- Lifts the load chain of a 250 kg hoist: 120 mm of chain a turn, at 65 rpm.
- Chain EN 818-7, 4 x 12 mm: links 13.4 mm wide, 13.6 at most. Every second link lies flat on the wheel, the others stand on edge. The pull acts 19.1 mm from the axis.
- Shaft: involute spline, module 0.7, 24 teeth, 25 degrees, 18.2 mm over its teeth and 14 mm long.
- It is held between a spacer and a sleeve that stand 22 mm apart.
- A guide with a bore of 45 mm surrounds it.
- A fixed steel stripper, 4 mm thick, reaches in on the middle plane to 12.3 mm from the axis and lifts out the slack chain.
- Pull 2,450 N; 3,820 N and 73 N m when the overload clutch slips.
- Oiled chain, dust and damp. 2,000 a year.

Two links are 24 mm of chain, so 120 mm a turn means five pockets. Each is milled to the shape of a lying link: round ends that cradle it, then flanks that open outward so that it can swing out.

Links on edge run in a groove 4.8 mm wide, 0.4 mm a side more than the wire. The widest link reaches in to 19.1 - 6.8 = 12.3 mm from the axis, and so does the stripper. The groove's floor at 11.8 mm clears both by 0.5 mm.

Only 2.6 mm of steel remains between that floor and the splined bore. A keyway 2.8 mm deep in an 18 mm bore would break through, which is why a spline suits this wheel.

The outside is 44 mm, 0.5 mm a side inside the guide. I turn the blank, mill the pockets on an indexer and broach the bore. Links rub in the same places every turn, so the steel is 16MnCr5, case-hardened. Both sides are then ground to 22 mm, where spacer and sleeve bear.

CAD program (build123d, mm):

```python
"""Chain wheel. Five formed pockets for chain EN 818-7 4 x 12, and a groove for the links on edge; its two sides are ground."""

import math
from build123d import *

SIDES = (-1, 1)
UP = (0, 0, 1)
SLIDE = 0.04  # a shaft under its hole
OUTPUT = (-19.1, -10)
SPLINE_MODULE = 0.7
SPLINE_TEETH = 24
SPLINE_ANGLE = 25
SPLINE_BORE = 15.8
WIRE = 4
PITCH = 12
POCKETS = 5
CHAIN_WHEEL_D, CHAIN_WHEEL_W, CHAIN_GROOVE = 44, 22, (23.6, WIRE + 0.8)  # diameter and width of the groove
POCKET_STRAIGHT, POCKET_FILLET = 7.2, WIRE / 2  # between the centres of a pocket's round ends
POCKET_FLANK = [(5.95, 0, POCKET_FILLET), (7.25, 2.25, WIRE), (12.2, 5.1, 0)]  # from those centres, over the floor, and radius: it cradles the link, then opens to let it swing out


def polar(radius, angle, centre=(0, 0)):
    return centre[0] + radius * math.cos(math.radians(angle)), centre[1] + radius * math.sin(math.radians(angle))


def outline(corners):
    """A polygon of (u, v) or (u, v, corner radius)."""
    points = [c[:2] for c in corners]
    if sum(a[0] * b[1] - b[0] * a[1] for a, b in zip(points, points[1:] + points[:1])) < 0:
        points.reverse()
    with BuildSketch() as flat:
        Polygon(*points, align=None)
        for u, v, *radius in corners:
            if radius and radius[0]:
                fillet(flat.vertices().sort_by_distance((u, v, 0))[0], radius[0])
    return flat.sketch


def turn(*profile, mode=Mode.ADD):
    """Revolves a profile of (diameter, z) or (diameter, z, corner radius) about z."""
    revolve(Plane.XZ * outline([(d / 2, *rest) for d, *rest in profile]), Axis.Z, mode=mode)


def shaft(start, *steps, bore=0, edge=0.5, mouth=0, reliefs=(), leads=()):
    """Turns steps of (diameter, end), with both ends chamfered; the shoulders at reliefs get an undercut DIN 509 E, those at leads a lead-in."""
    (first, _), (last, end) = steps[0], steps[-1]
    profile = [(bore, start + mouth), (bore + 2 * mouth, start), (first - 2 * edge, start), (first, start + edge)]
    for (before, z), (after, _) in zip(steps, steps[1:]):
        small, large, way = min(before, after), max(before, after), 1 if after > before else -1
        root = [(small, z - 2 * way), (small - 0.4, z - 1.2 * way), (small - 0.4, z, 0.4)] if z in reliefs else [(small, z)]
        rim = [(large - 0.8, z), (large, z + 1.1 * way)] if z in leads else [(large, z)]
        profile += (root + rim)[::way]
    profile += [(last, end - edge), (last - 2 * edge, end), (bore + 2 * mouth, end), (bore, end - mouth)]
    turn(*dict.fromkeys(profile))


def tip_diameter(module, teeth, shift):
    return module * (teeth + 2 + 2 * shift)


def tooth_gap(module, teeth, shift, angle, backlash):
    """One gap of an involute gear, on +x."""
    pitch, pressure = module * teeth / 2, math.radians(angle)
    base, root, tip = pitch * math.cos(pressure), pitch - module * (1.25 - shift), tip_diameter(module, teeth, shift) / 2 + 0.15
    involute = lambda a: math.tan(a) - a
    half = (math.pi / 2 + 2 * shift * math.tan(pressure) - backlash / module) / teeth + involute(pressure)
    gap = lambda r: 180 / teeth - math.degrees(half - involute(math.acos(min(base / r, 1))))
    radii = [max(base, root) + (tip - max(base, root)) * (k / 4) ** 1.5 for k in range(5)]
    with BuildSketch() as one:
        with BuildLine():
            for s in SIDES:
                Spline(*[polar(r, s * gap(r)) for r in radii])
                if root < base:
                    Line(polar(root, s * gap(root)), polar(base, s * gap(base)))
            for r in (root, tip):
                ThreePointArc(polar(r, -gap(r)), (r, 0), polar(r, gap(r)))
        make_face()
    return one.face()


def spline_section():
    """The broached hole that takes the output shaft's spline."""
    with BuildSketch() as flat:
        Circle(tip_diameter(SPLINE_MODULE, SPLINE_TEETH, 0) / 2 + 0.08)
        gap = tooth_gap(SPLINE_MODULE, SPLINE_TEETH, 0, SPLINE_ANGLE, -SLIDE)
        with PolarLocations(0, SPLINE_TEETH, 180 / SPLINE_TEETH):
            add(gap, mode=Mode.SUBTRACT)
        Circle(SPLINE_BORE / 2)
    return flat.sketch


FLAT_SPAN, EDGE_SPAN = PITCH + WIRE, PITCH - WIRE  # between the joints of a link that lies in a pocket, and of one on edge
POCKET_R = math.sqrt(OUTPUT[0] ** 2 + (EDGE_SPAN / 2) ** 2 - (FLAT_SPAN / 2) ** 2)  # to the middle of a pocketed link
POCKET_FLOOR = POCKET_R - WIRE / 2 - 0.05


def pocket_section():
    """Half of it, from its middle."""
    return outline([(0, 0, 0), *POCKET_FLANK, (POCKET_FLANK[-1][0], 2 * WIRE, 0), (0, 2 * WIRE, 0)])


def chain_wheel_blank(stock=0):
    half, (groove, narrow) = CHAIN_WHEEL_W / 2 + stock, CHAIN_GROOVE
    with BuildPart() as part:
        shaft(-half, (CHAIN_WHEEL_D, -narrow / 2), (groove, narrow / 2), (CHAIN_WHEEL_D, half), bore=SPLINE_BORE, edge=0.5 + stock, mouth=1.5 + stock)
    return part.part


with BuildPart() as pocket:
    end = Plane.XZ.offset(-POCKET_STRAIGHT / 2)
    extrude(end * pocket_section(), amount=POCKET_STRAIGHT / 2)
    mirror(about=Plane.YZ)
    revolve(end * pocket_section(), Axis(end.origin, UP), 180)
    mirror(about=Plane.XZ)
with BuildPart() as part:
    add(chain_wheel_blank())
    with PolarLocations(POCKET_FLOOR, POCKETS, 180 / POCKETS):
        add(pocket.part, rotation=(0, 90, 0), mode=Mode.SUBTRACT)
    extrude(spline_section(), amount=CHAIN_WHEEL_W / 2, both=True, mode=Mode.SUBTRACT)

result = part.part
```
